Each of 5,000 air cylinders a year needs a passive slide that keeps its tool from turning, 9 mm beside the piston rod. It is fixed by an M3 set screw in a 3 mm hole through an 8 mm thick plate and runs in a dry-lined bush, 3 mm in bore and 4 mm long, flush with the body's front face. That face is the datum: the plate's rear is 0.8 mm ahead of it when retracted and 26.1 mm when extended, and the hole behind the bush is 3.15 mm wide and ends at 35 mm. At either end of the stroke the cylinder's bumper gives by about 0.45 mm more. The tool's twist of 0.02 N m puts 2.2 N across the slide.

The slide must never leave its bush or strike the end of its hole. At full stroke, 26.1 + 8 + 4 = 38.1 mm just fills the bush. I make it 42 mm, so it still reaches 3.9 mm beyond the bush. Retracted, it ends at 33.2 mm, 1.8 mm short of the hole's end. With the bumper pressed in by 0.45 mm, 3.45 mm and 1.35 mm of these are left.

It is stainless 304, faced and chamfered in a collet and ground to 2.9 mm. The 0.1 mm of clearance in the bush lets it run freely beside a second guided rod, at the price of 0.05 mm of play each way.

Strength is no issue. At full stroke the bending moment at the plate, taken to the middle of the bush, is 2.2 × 28.1 = 62 N mm, which gives 26 MPa. Chamfers of 0.3 mm at both ends lead it into plate and bush without scraping the lining.

CAD program (CadQuery, mm):

```python
"""Guide rod; z runs rearward from its front end, which lies flush with the plate's front face, 8.8 mm ahead of the body's when retracted."""

import cadquery as cq

GUIDE_FIT = 0.1
LEAD = 0.3  # lead-in chamfers
GUIDE_D = 3
GUIDE_L = 42

result = (
    cq.Workplane("XY")
    .circle((GUIDE_D - GUIDE_FIT) / 2)
    .extrude(GUIDE_L)
    .edges("%CIRCLE")
    .chamfer(LEAD)
)
```
